Sliding 28 mm in a 12 mm H7 bore, this piece carries a clamp's force of 1.5 kN, push or pull, from an M8 spindle at its nose to a cross pivot at its tail. The pivot is a bush of 5.88 mm diameter held between two links whose inner faces are 6 mm apart and which reach 6.3 mm ahead of the pivot as they swing. Drawn fully back, the pivot stands 58 mm behind the bore's front mouth, where the nose must still stick out far enough for the spindle's lock nut, and a post begins 6.5 mm behind the pivot, widening toward its foot; a hand on the lever can then lift the pivot with 700 N, 39 mm behind the bore's rear. The spindle needs at least 16 mm of thread; the bore is greased but sees dust and coolant mist, and 30,000 pieces are made a year.

I start from C45 bright bar, turn both ends, mill, cross drill, grind centreless to 11.92 mm and zinc plate. Grinding gives the sliding fit; the 0.08 mm under the bore leaves room for plating.

- **Length:** 81 mm, with 76 mm ahead of the pivot. Drawn back, the nose still stands 18 mm out of the bore.
- **Tail:** it ends 5 mm behind the pivot, with a 2.5 mm chamfer that clears the post's widening foot.
- **Flats:** 5.7 mm apart, 0.15 mm free of each link. They are 12 mm long, so they run 7 mm ahead of the pivot, past the links' 6.3 mm.
- **Pivot hole:** 6 mm. In a pull, the 2 mm of steel behind it sees 1,500 / (2 x 2 x 5.7) = 66 MPa of shear.
- **Bending:** 700 x 39 / 166 mm³ = 164 MPa where the solid bar enters the bore.
- **Nose:** M8, 20 mm deep, in a hole drilled to 25 mm for the tap.

The part in CadQuery (millimetres):

```python
"""Plunger. The tail stands on z = 0."""

from math import radians, tan
import cadquery as cq

PIVOT_D = 6
BORE = 12
PLUNGER_D = BORE - 0.08  # leaves 0.05 of play once both are plated
PLUNGER_L, NOSE_CHAMFER = 81, 0.8
TAIL_L, TAIL_W, TAIL_CHAMFER, FLAT_L = 5, 5.7, 2.5, 12  # past the pivot, across the flats
THREAD_D = 8
THREAD_L = 20
TAP_DRILL, TAP_DRILL_L, DRILL_POINT, THREAD_CHAMFER = 6.8, 25, 118, 0.3

r, floor = PLUNGER_D / 2, PLUNGER_L - TAP_DRILL_L
plunger = (
    cq.Workplane("XZ")
    .polyline([
        (0, 0), (r - TAIL_CHAMFER, 0), (r, TAIL_CHAMFER), (r, PLUNGER_L - NOSE_CHAMFER), (r - NOSE_CHAMFER, PLUNGER_L),
        (THREAD_D / 2 + THREAD_CHAMFER, PLUNGER_L), (THREAD_D / 2, PLUNGER_L - THREAD_CHAMFER),
        (THREAD_D / 2, PLUNGER_L - THREAD_L), (TAP_DRILL / 2, PLUNGER_L - THREAD_L),
        (TAP_DRILL / 2, floor), (0, floor - TAP_DRILL / 2 / tan(radians(DRILL_POINT / 2))),
    ])
    .close()
    .revolve(360, (0, 0, 0), (0, 1, 0))
)
flats = (
    cq.Workplane("XY")
    .pushPoints([(0, -(TAIL_W + r) / 2), (0, (TAIL_W + r) / 2)])
    .rect(BORE, r)
    .extrude(FLAT_L)
)
pivot = cq.Workplane("XZ", origin=(0, 0, TAIL_L)).circle(PIVOT_D / 2).extrude(BORE, both=True)

result = plunger.cut(flats).cut(pivot)
```
